- Brings heat from a motor drive's transistors to the metal plate behind the motor.
- The circuit board lies parallel to the plate, 14 mm from it.
- Six transistors, each 5 × 6 mm and 1 mm high, stand in one row on the board's plate side. Together they lose about 3 W.
- They press into an insulating pad, 1.5 mm thick when free and 1 mm when squeezed.
- Plate: 5 mm thick, with two 3.4 mm holes 22 mm apart for M3 screws from the far side.
- Room along the row: 38 mm. Across it: 10 mm.
- Three per robot, 3,000 a year.

The gap settles the height: 14 mm less 1 mm of transistor and 1 mm of squeezed pad leaves 12 mm. A length of 36 mm gives each transistor 6 mm along the row, and a width of 8 mm covers them across.

Drawn flat bar comes in 12 × 8 mm, so the block is just sawn off and tapped in a jig. 6063 conducts about 200 W/mK. At 3 W the drop through the block is 3 × 0.012 / (200 × 0.036 × 0.008) = 0.6 K, so a costlier metal such as copper would gain nothing.

Two M3 threads, 22 mm apart, are 6.5 mm long in holes 8 mm deep. A 10 mm screw through the plate reaches 5 mm into them. The 4 mm left beyond the holes keeps the pad's face whole.

The part in CadQuery (millimetres):

```python
"""Heat block. Its top, at z = 0, is screwed to the rear plate on thermal paste; the pad lies against its underside."""

import cadquery as cq

PITCH = {3: 0.5}
HEAT_BLOCK = dict(length=36, width=8, height=12, pitch=22)  # carries a large drive's heat from its MOSFETs to the rear plate

# tapped holes
thread = 3
length = 6.5
runout = 3
pitch = PITCH[thread]
d = thread - pitch
depth = length + runout * pitch
HEAT_BLOCK_HOLES = [(side * HEAT_BLOCK["pitch"] / 2, 0) for side in (1, -1)]

block = (
    cq.Workplane("XY")
    .workplane(offset=-HEAT_BLOCK["height"])
    .box(HEAT_BLOCK["length"], HEAT_BLOCK["width"], HEAT_BLOCK["height"], centered=(True, True, False))
    .faces(">Z")
    .workplane(origin=(0, 0, 0))
    .pushPoints(HEAT_BLOCK_HOLES)
    .cboreHole(d, thread, length, depth)
)

result = block
```
